Needed: the toothed segment that swings a prosthetic hand's fingers about their knuckle.

Origin on the knuckle axis, angles counted from +X in the segment's own frame.

- Driven by a pinion of module 0.7, 10 teeth, shift +0.4, 20°, at a centre distance of 30.1 mm; ratio 7.6:1.
- As the fingers swing 33.5°, the pinion's direction moves from 212.6° (open) to 246.1° (shut).
- The pinion's teeth are 5.9 mm long. The segment may wander 0.5 mm to either side and must stay in full mesh.
- It sits on a 6 mm shaft at (0, 0) and a 6 mm link pin at (12, −9), which passes the torque to the fingers.
- Torque 8 N·m in a full grip, 16.4 N·m when forced.
- As light as the load allows; greased; 1,000 a year.

The ratio makes it part of a 76-tooth gear, shifted by −0.4 to keep the centre distance. Only 33.5° is used, so it keeps 11 teeth, from 206° to 258°, which leaves more than one tooth beyond the pinion's direction at either end.

A thickness of 4.76 mm stays inside the pinion's 5.9 mm with 0.5 mm of wander each way. When forced, the teeth carry 16.4 / 0.0266 = 617 N on that width, which calls for hard teeth: 16MnCr5, case-hardened. The blank is flat, so it is laser-cut; the teeth are hobbed on its bore, and both bores are ground after hardening.

The link pin, 15 mm from the axis, takes 1,090 N, or 38 N/mm² in its bore. That leaves steel to spare in the web, so a window is cut there. It keeps about 5.8 mm of rim below the teeth and 4 mm to the shaft's bore.

CAD program (CadQuery, mm):

```python
"""Sector."""

import math
import cadquery as cq

CORE_T = 4.76
SECTOR = (0.7, 76, -0.4)
BACKLASH = 0.04


def polar(radius, angle, about=(0, 0)):
    return about[0] + radius * math.cos(math.radians(angle)), about[1] + radius * math.sin(math.radians(angle))


def bearing(start, end):
    return math.degrees(math.atan2(end[1] - start[1], end[0] - start[0]))


def swung(point, angle, pivot=(0, 0)):
    """Where a point of a link lies when the link stands at that angle on its pivot."""
    return polar(math.hypot(*point), bearing((0, 0), point) + angle, pivot)


LINK_AT = (12, -9)
KNUCKLE_D = 6
BLOCK_HUB, BLOCK_CORNER, BLOCK_LOBE = (0, 0, 5.3), (14.5, 2.3, 3), (12.5, -9, 7)
SECTOR_GAPS, SECTOR_RIM_R = (43.5, 54.5), 24  # its ends, counted in teeth
SECTOR_WINDOW = [(-3.5, -9, 2.5), (-9, -14, 2.5), (-4.5, -16.5, 2.5), (2, -12.5, 2.5)]  # saves weight


def belt(circles):
    """The outline of a belt laid anticlockwise round circles."""
    rings = [((x, y), r) for x, y, r in circles]
    normals = [bearing(a, b) - math.degrees(math.acos((ra - rb) / math.dist(a, b))) for (a, ra), (b, rb) in zip(rings, rings[1:] + rings[:1])]
    outline = cq.Workplane("XY").moveTo(*polar(rings[0][1], normals[-1], rings[0][0]))
    for k, (centre, r) in enumerate(rings):
        before, after, (ahead, r_ahead) = normals[k - 1], normals[k], rings[(k + 1) % len(rings)]
        wrap = (after - before) % 360 if r > 0 else -((before - after) % 360)
        outline = outline.threePointArc(polar(r, before + wrap / 2, centre), polar(r, after, centre))
        outline = outline.lineTo(*polar(r_ahead, after, ahead))
    return outline.close()


def toothed(gear, backlash=BACKLASH, addendum=1, dedendum=1.25):
    """The outline of a 20 degree involute gear with a tooth on +X, its root outside the base circle."""
    module, count, shift = gear
    pressure = math.radians(20)
    base, root, tip = module * count / 2 * math.cos(pressure), module * (count / 2 - dedendum + shift), module * (count / 2 + addendum + shift)
    involute = lambda angle: math.tan(angle) - angle
    thickness = module * (math.pi / 2 + 2 * shift * math.tan(pressure)) - backlash
    half = lambda r: math.degrees(thickness / (module * count) + involute(pressure) - involute(math.acos(min(base / r, 1))))
    middle, pitch = (root + tip) / 2, 360 / count
    outline = cq.Workplane("XY").moveTo(*polar(root, -half(root)))
    for tooth in (k * pitch for k in range(count)):
        outline = (
            outline
            .threePointArc(polar(middle, tooth - half(middle)), polar(tip, tooth - half(tip)))
            .threePointArc(polar(tip, tooth), polar(tip, tooth + half(tip)))
            .threePointArc(polar(middle, tooth + half(middle)), polar(root, tooth + half(root)))
            .threePointArc(polar(root, tooth + pitch / 2), polar(root, tooth + pitch - half(root)))
        )
    return outline.close()


def sector_blank():
    first, last = (gap * 360 / SECTOR[1] for gap in SECTOR_GAPS)
    corner = lambda radius, angle, aside, r: (*swung((radius, aside), angle), r)
    body = belt([BLOCK_HUB, corner(SECTOR_RIM_R, first, -2, -2), corner(2 * SECTOR_RIM_R, first, 2, 2), corner(2 * SECTOR_RIM_R, last, -2, 2), corner(SECTOR_RIM_R, last, 2, -2),
                 BLOCK_LOBE, BLOCK_CORNER]).extrude(CORE_T / 2, both=True)
    bores = cq.Workplane("XY").pushPoints([(0, 0), LINK_AT]).circle(KNUCKLE_D / 2).extrude(CORE_T, both=True)
    window = belt(SECTOR_WINDOW).extrude(CORE_T, both=True)
    return body.cut(bores).cut(window)


result = sector_blank().intersect(toothed(SECTOR).extrude(CORE_T, both=True))
```
